This is the left half of a walking toy's gearbox, 150,000 a year. It holds the motor, the gear train and the rods that carry the legs.

Datum: centre of the motor's front face, on the parting plane; u back, v up, h left.

| Neighbour | u, v | Size |
|---|---|---|
| Motor can | 0, 0 to 25 | 20 (h) × 15 (u); front boss 6; rear boss 10 and two tags at u 5.9, h ±2.5, all up to v 27 |
| Crown gear | 0, −13 | 13 mm across, ends at h 7.6 |
| Second gear | 9.3, −9.3 | 15.7 mm across, ends at 7.8 |
| Third gear | 19.7, −8.3 | 16.7 mm across, ends at 2.2 |
| Gear shafts | as gears | 2 mm, to h 11 |
| Crankshaft | 19.3, 3.2 | 3 mm, passes out; collar to 10.4; an 18.7 mm gear in the right half |
| Leg rods | 10.3, −20.1 and 25.2, −21.4 | 4 mm, pass out to h 28; 5 mm swell to h 7 |
| Neck post's foot | 11.5, reaching 4.5 mm down through the top at 29.2 | 2.8 mm, h 0 |

Leg hubs start at h 13. Each front rod end carries up to 50 N. The motor runs at 7,000 rpm, and the crown gear may back off by 0.1 mm at most. Two motor leads leave at the top. The right half and the torso's cradle will follow yours.

The gear shafts, the crankshaft and the rods run along the pull, so one ABS moulding that opens straight can carry their bearings. The shell is 12.8 mm deep, 0.2 mm short of the leg hubs, with 1.6 mm walls.

Bosses rise from the side wall to meet each gear. The crown's boss ends at h 7.7, which allows it just 0.1 mm; the others leave 0.2 mm. Their blind holes narrow from 2.15 to 2.0 mm and steady the shaft ends. The crankshaft runs in a 3.15 mm bore. The rods pass through bores 4.8 mm long that narrow from 4.15 to 4.06 mm; their inner faces at h 8 trap the 5 mm swells. With 50 N at one end only, 28 mm out, the near bore takes 50 × 38.4/20.8 = 92 N, which is 92/(4 × 4.8) = 4.8 MPa on average.

Two ribs touch the can's side at h 10. Others stand 0.1 mm below its front face and 0.15 mm above its rear.

Three screw wells at (1, −23.5), (17.5, −23.5) and (12.3, 18.5) surround the train. The roof has half a 3 mm hole for the neck post and a notch for the leads.

The part in CadQuery (millimetres):

```python
"""Gearbox left. X, Y and Z are u, v and h; the origin lies 11.5 mm behind and 140 mm below the centre of the motor's front face."""

from math import acos, atan2, cos, degrees, hypot, radians, sin, tan
import cadquery as cq

WALL = 1.6
PLAY = 0.2
TOP = 60  # higher than any half
LEAN = 5  # the torso leans forward about the line between the shoulders
SHOULDER = (0, 180)
HIP = (4, 120)
LINK_GAP = 15  # the rear leg rod lies this far behind the front one
CRANK = (11, 144)
CLEARANCE, BOSS, WELL, TUBE, SOCKET, SEAT = 2.6, 4.4, 4.9, 7.2, 0.8, 2.2
PIN = 2
ROD = 3
HIP_ROD_D = 4


def turned(point, angle, about=(0, 0)):
    u, v, a = point[0] - about[0], point[1] - about[1], radians(angle)
    return about[0] + u * cos(a) - v * sin(a), about[1] + u * sin(a) + v * cos(a)


def polar(about, radius, angle):
    return about[0] + radius * cos(radians(angle)), about[1] + radius * sin(radians(angle))


def bearing(a, b):
    return degrees(atan2(b[1] - a[1], b[0] - a[0]))


def oblong(u0, u1, v0, v1):
    return [(u0, v0, 0), (u1, v0, 0), (u1, v1, 0), (u0, v1, 0)]


def corners(points):
    """Each corner of an outline (u, v, radius) with the directions that arrive and leave."""
    spots = [cq.Vector(u, v, 0) for u, v, _ in points]
    for k, (spot, p) in enumerate(zip(spots, points)):
        yield spot, (spot - spots[k - 1]).normalized(), (spots[(k + 1) % len(spots)] - spot).normalized(), p[2]


def inset(points, by):
    """A counterclockwise outline, moved inward."""
    moved = []
    for spot, come, go, radius in corners(points):
        spot = spot + cq.Vector(0, 0, 1).cross(come + go) * (by / (1 + come.dot(go)))
        moved.append((spot.x, spot.y, radius and max(radius - by * (1 if come.cross(go).z > 0 else -1), 0.3)))
    return moved


def outline(points, h=0):
    """The closed wire through the corners, each rounded by its radius."""
    wire = cq.Workplane("XY", origin=(0, 0, h))
    for k, (spot, come, go, radius) in enumerate(corners(points)):
        half = acos(max(-1, min(1, come.dot(go)))) / 2
        back = radius * tan(half)
        start = spot - come * back
        wire = wire.lineTo(start.x, start.y) if k else wire.moveTo(start.x, start.y)
        if radius:
            middle, end = spot + (go - come).normalized() * (radius / cos(half) - radius), spot + go * back
            wire = wire.threePointArc((middle.x, middle.y), (end.x, end.y))
    return wire.close().val()


def pad(points, h0, h1, draft, wall=0, bevel=0):
    """An outline drawn from h0 up to h1 with draft, its far edge bevelled; with wall, the room inside it."""
    slope = tan(radians(draft))
    h1, bevel = h1 - wall, bevel and max(bevel - 0.6 * wall, 0.3)
    levels = [(h0, 0), *([(h1 - bevel, 0)] if bevel else []), (h1, bevel)]
    return cq.Solid.makeLoft([outline(inset(points, wall + more + slope * (h - h0)), h) for h, more in levels], True)


def post(at, d, h0, h1, draft=0.6, tip=None):
    """A round pin of diameter d at h0 that narrows toward h1 (it widens if the draft is negative)."""
    tip = tip or d - 2 * (h1 - h0) * tan(radians(draft))
    place = cq.Plane(origin=(*at, h0), xDir=(0.8, 0.6, 0), normal=(0, 0, 1))
    return cq.Solid.makeCone(d / 2, tip / 2, h1 - h0).moved(cq.Location(place))


def lathe(profile, at=(0, 0)):
    """A profile in (radius, h), revolved about the pull."""
    return (
        cq.Workplane("XZ")
        .polyline(profile)
        .close()
        .revolve(360, (0, 0, 0), (0, 1, 0))
        .rotate((0, 0, 0), (0, 0, 1), 37)
        .translate((*at, 0))
        .val()
    )


REAR_HIP = (HIP[0] + LINK_GAP, HIP[1])


def upright(point):
    """A place (y, z) of the standing robot, in the leaning torso."""
    return turned(point, -LEAN, SHOULDER)


NECK_FOOT = 169.2
MODULE = 0.5
PINION_TEETH = 10
SECOND_TEETH = 30
THIRD_TEETH = 32
OUTPUT_TEETH = 36
MOTOR, MOTOR_SIZE = (-11.5, 140), (20, 15, 25)  # the middle of its front face; size 130
GEARBOX = [(-20.9, 124, 2), (-13, 112.8, 2), (20.3, 112.8, 3), (20.3, 156, 3), (7, 161, 2), (4.5, NECK_FOOT, 1), (-20.9, NECK_FOOT, 2)]
GEARBOX_HALF, GEARBOX_SCREWS = 12.8, [(-10.5, 116.5), (6, 116.5), (0.8, 158.5)]


def centres(driver, driven):
    return MODULE * (driver + driven) / 2


def between(a, to_a, b, to_b):
    """The axis that lies so far from two others."""
    span = hypot(b[0] - a[0], b[1] - a[1])
    return polar(a, to_a, bearing(a, b) - degrees(acos((to_a**2 + span**2 - to_b**2) / (2 * to_a * span))))


CROWN_AXIS = (MOTOR[0], MOTOR[1] - 13)
SECOND_AXIS = polar(CROWN_AXIS, centres(PINION_TEETH, SECOND_TEETH), 22)
OUTPUT_AXIS = upright(CRANK)
THIRD_AXIS = between(SECOND_AXIS, centres(PINION_TEETH, THIRD_TEETH), OUTPUT_AXIS, centres(PINION_TEETH, OUTPUT_TEETH))
CROWN_SPAN, SECOND_SPAN, THIRD_SPAN = (-2, 7.6), (-1.4, 7.8), (-7.1, 2.2)  # what each gear takes of its shaft
CROWN_THRUST = 0.1  # the crown backs off its pinion by no more than this, against its boss in the left half
GEAR_SHAFT = 22
ROD_BOSS = 8
BEARING_FACE = 10.6


def gearbox_body(wall=0):
    return pad(GEARBOX, -0.5, GEARBOX_HALF, 0.6, wall, bevel=1.6)


def gearbox_notches():
    """The neck post's foot, and the way out for the motor's leads."""
    foot = cq.Plane(origin=(0, NECK_FOOT - 3, 0), xDir=(0, 0, -1), normal=(0, 1, 0))
    return [cq.Workplane(foot).circle(1.5).extrude(6).val(), pad(oblong(-7.2, -4.2, NECK_FOOT - 3, NECK_FOOT + 3), -1, 3.6, draft=3)]


gears = [(CROWN_AXIS, CROWN_SPAN), (SECOND_AXIS, SECOND_SPAN), (THIRD_AXIS, THIRD_SPAN)]
wide, thick, long = MOTOR_SIZE

ribs = [post(at, 4, span[1] + (CROWN_THRUST if at == CROWN_AXIS else PLAY), TOP, -0.6) for at, span in gears]
ribs += [post(OUTPUT_AXIS, 6, BEARING_FACE, TOP, -0.6), *[post(upright(at), 6.4, ROD_BOSS, TOP, -0.6) for at in (HIP, REAR_HIP)]]
ribs += [
    pad(oblong(-25, MOTOR[0] + 3, MOTOR[1] - 1.3, MOTOR[1] - 0.1), 3.3, TOP, draft=-0.55),
    pad(oblong(-25, MOTOR[0] + 6, MOTOR[1] + long + 0.15, NECK_FOOT), 7.2, TOP, draft=-0.55),
    pad(oblong(MOTOR[0] + thick / 2 + 0.15, MOTOR[0] + thick / 2 + 1.35, 143, 163), 2, TOP, draft=-0.55),
]
ribs += [pad(oblong(-25, MOTOR[0] + thick / 2 + 0.5, v - 0.6, v + 0.6), wide / 2, TOP, draft=-0.6) for v in (146, 160)]
tubes = [post(s, TUBE, 0, TOP, -0.6) for s in GEARBOX_SCREWS]
room = gearbox_body(WALL).cut(*ribs, *tubes)

well = [
    (0, -1),
    (BOSS / 2 + 0.1, -1),
    (BOSS / 2 + 0.1, SOCKET),
    (CLEARANCE / 2, SOCKET),
    (CLEARANCE / 2, SEAT),
    (WELL / 2, SEAT),
    (WELL / 2 + 0.0105 * TOP, TOP),
    (0, TOP),
]
wells = [lathe(well, s) for s in GEARBOX_SCREWS]

output_hole = cq.Workplane("XY", origin=(*OUTPUT_AXIS, 5)).circle((ROD + 0.15) / 2).extrude(TOP - 5).val()
hip_holes = [post(upright(at), HIP_ROD_D + 0.15, ROD_BOSS - 0.1, GEARBOX_HALF + 0.1, 0.55) for at in (HIP, REAR_HIP)]
pin_holes = [post(at, PIN + 0.15, span[1], GEAR_SHAFT / 2 + 0.3, tip=PIN) for at, span in gears]

below = cq.Solid.makeBox(60, 80, 2, cq.Vector(-30, 100, -2))  # all that lies under the parting plane
half = (
    gearbox_body()
    .cut(below)
    .cut(room)
    .cut(*wells)
    .cut(*gearbox_notches(), output_hole, *hip_holes)
    .cut(*pin_holes)
    .clean()
)

result = cq.Workplane(obj=half)
```
